After a circuit breaker trips, its handle must drop to off by itself. One spring in each pole does this.
- It surrounds a fixed boss 5.8 mm in diameter on the handle's axis, in a space 2.25 mm high between the case's floor and the handle's drum.
- Angles are anticlockwise from straight ahead, seen from the drum. One end rests on a 2 mm stud on the case, at radius 8.5 and 228°. The other pushes a 1.5 mm stud on the drum, at radius 6, which stands at 116° when off and 198° when on.
- It turns the drum toward off with at least 3 N mm at the off position.
- When on, the mechanism holds the handle up with about 22 N mm. The spring may use at most half of that.
- It lasts 10,000 operations.
- Yearly need: 2,000,000.

The drum turns 82 degrees in a space only 2.25 mm high, which suits a flat torsion spring with straight legs. It is coiled from 0.4 mm spring steel wire.

About 3.4 turns at a mean radius of 3.5 stand 1.8 high. Another full turn would not fit. The legs, 7.9 and 4.8 long, reach 0.8 past the points where they touch their studs, so that they cannot slip off.

The spring is fitted 55 degrees wound, and the handle adds 82. With some 79 mm of working wire the torque is 259 x 0.96 / 79 = 3.1 N mm at off and 259 x 2.39 / 79 = 7.8 N mm at on, inside both limits. The stress is then 7.8 / 0.0063 = about 1,250 MPa, which hard-drawn spring wire this thin can carry.

Switching on winds the coil tighter, and its inner radius shrinks from 3.3 to about 3.1. The boss has a radius of 2.9, so the coil still turns freely.

CAD program (FreeCAD, mm):

```python
"""Toggle spring, drawn as fitted with the handle off, so already wound 55 degrees.

Coil it with 55 degrees less winding than drawn, at a mean radius of 3.66.
X points straight ahead and Z toward the drum; Z = 0 is the middle of the first turn's wire, 0.4 above the case's floor.
"""

import FreeCAD as App
import Part
from FreeCAD import Vector
from math import asin, degrees

TOGGLE_SPRING = (0.4, 3.5, 3, 55, (8.5, 228, 2), (6, 116, 1.5))


def torsion_layout(wire_d, radius, turns, preload, *studs):
    """Angle at which the coil starts, the angle it is wound through, its pitch, and the lengths of its legs."""
    offsets = [radius + (wire_d + d) / 2 for _, _, d in studs]
    first, last = [a + way * (90 - degrees(asin(offset / r))) for (r, a, _), offset, way in zip(studs, offsets, (1, -1))]
    legs = [round((r * r - offset * offset) ** 0.5 + 0.8, 1) for (r, _, _), offset in zip(studs, offsets)]
    return first, (last - first) % 360 + 360 * turns, wire_d + 0.02, legs


def torsion_path(spring):
    first, wound, pitch, legs = torsion_layout(*spring)
    helix = Part.makeHelix(pitch, pitch * wound / 360, spring[1]).Edges[0]
    start, end = [v.Point for v in helix.Vertexes]
    line = Part.Wire([
        Part.makeLine(start - helix.tangentAt(helix.FirstParameter) * legs[0], start),
        helix,
        Part.makeLine(end, end + helix.tangentAt(helix.LastParameter) * legs[1]),
    ])
    return line.rotated(Vector(0, 0, 0), Vector(0, 0, 1), first)


path = torsion_path(TOGGLE_SPRING)
diameter = TOGGLE_SPRING[0]

leg = path.Edges[0]
profile = Part.Wire(Part.makeCircle(diameter / 2, leg.valueAt(leg.FirstParameter), leg.tangentAt(leg.FirstParameter)))

result = path.makePipeShell([profile], True, False)
Part.show(result)
```
